A disc spring holds the female rotor's thrust bearings in place in our compressor, but a locknut stands between them. This part carries the spring's 1.7 kN past the nut.

Datum: the outer face of the last bearing, on the rotor's axis, x outward.

- Bearing: only its outer ring may be touched, from 39 to 47 mm diameter. The inner ring turns at 3,376 rpm.
- Locknut: 32 mm across, turning; the shaft ends at x = 9.5.
- Bore round the bearing: 48 mm, ending at x = 6.5.
- Cover: a recess of 51 mm from x = 6.9 to its floor at 14.9.
- Spring: 45 mm outside, 22.4 mm inside, 1.9 mm high when fitted. Its inner edge bears on the floor and it needs centring.

Oil reaches the recess from the side and must get through to the bearings, however the part is turned. It runs at about 100 °C. One per machine, 400 a year.

What is needed is a sleeve: it pushes on a still ring while a nut turns inside it. It is turned from C45 and then cross-drilled.

- **Length 13 mm to the spring's seat.** The floor is at 14.9 and the spring needs 1.9, which gives it the right load.
- **Bore 39 mm.** It matches the outer ring's own bore, so the sleeve touches nothing that turns and clears the locknut by 3.5 mm all round.
- **Outside 47.8 mm.** With 0.1 mm a side it slides freely in the 48 mm bore, and the spring's force reaches the bearing.
- **Lip 1 mm high, 45.4 mm inside.** It centres the spring with 0.2 mm a side.
- **Four oil holes of 4 mm.** They open into the cover's recess, where oil can run round the sleeve, so its angle does not matter.

Through the holes the section is about 530 mm², so the stress is 1,700 / 530 = 3.2 MPa. Fit sets the wall, not load.

The model, in OpenSCAD:

```openscad
// Female thrust ring.

$fn = 96;
eps = 0.01;

FEMALE_BEARING = [20, 47, 14];  // NU204 and 7204: bore, outside, width
RACE = 8;
SHIM_T = 0.5;
THRUST_RELIEF = 1;  // the seat is this much wider round the pair, so the rollers alone take the radial load
DISC_SPRING = [45, 22.4];  // outside, bore
DISC_SPRING_H = 1.9;
THRUST_RING_PLAY = 0.2;
THRUST_RING_LIP = 1;  // the lip centres the spring
SPRING_PLAY = 0.4;
OUTLET_SEAT = -12;
FLANGE_L = 61;
GASKET_SHUT = 0.4;
COVER_RECESS = 8;

outside = FEMALE_BEARING[1] + THRUST_RELIEF - THRUST_RING_PLAY;
bore = FEMALE_BEARING[1] - RACE;
length = FLANGE_L + GASKET_SHUT + COVER_RECESS - DISC_SPRING_H + OUTLET_SEAT
         - 3 * FEMALE_BEARING[2] - SHIM_T;
spring_seat = DISC_SPRING[0] + SPRING_PLAY;

oil_hole_d = 4;
oil_hole_z = -4;

// They let the oil through from the cover's recess, however the ring is turned.
module thrust_ring_holes() {
    for (a = [0, 90, 180, 270])
        rotate([0, 0, a])
            translate([-outside / 2 - eps, 0, oil_hole_z])
                rotate([0, 90, 0])
                    cylinder(d = oil_hole_d, h = RACE + eps);
}

// It reaches past the locknut from the disc spring, on z = 0, to the outer ring of the thrust pair.
module thrust_ring() {
    difference() {
        translate([0, 0, -length])
            cylinder(d = outside, h = length + THRUST_RING_LIP);
        translate([0, 0, -length - eps])
            cylinder(d = bore, h = length + THRUST_RING_LIP + 2 * eps);
        cylinder(d = spring_seat, h = THRUST_RING_LIP + eps);
        thrust_ring_holes();
    }
}

thrust_ring();
```
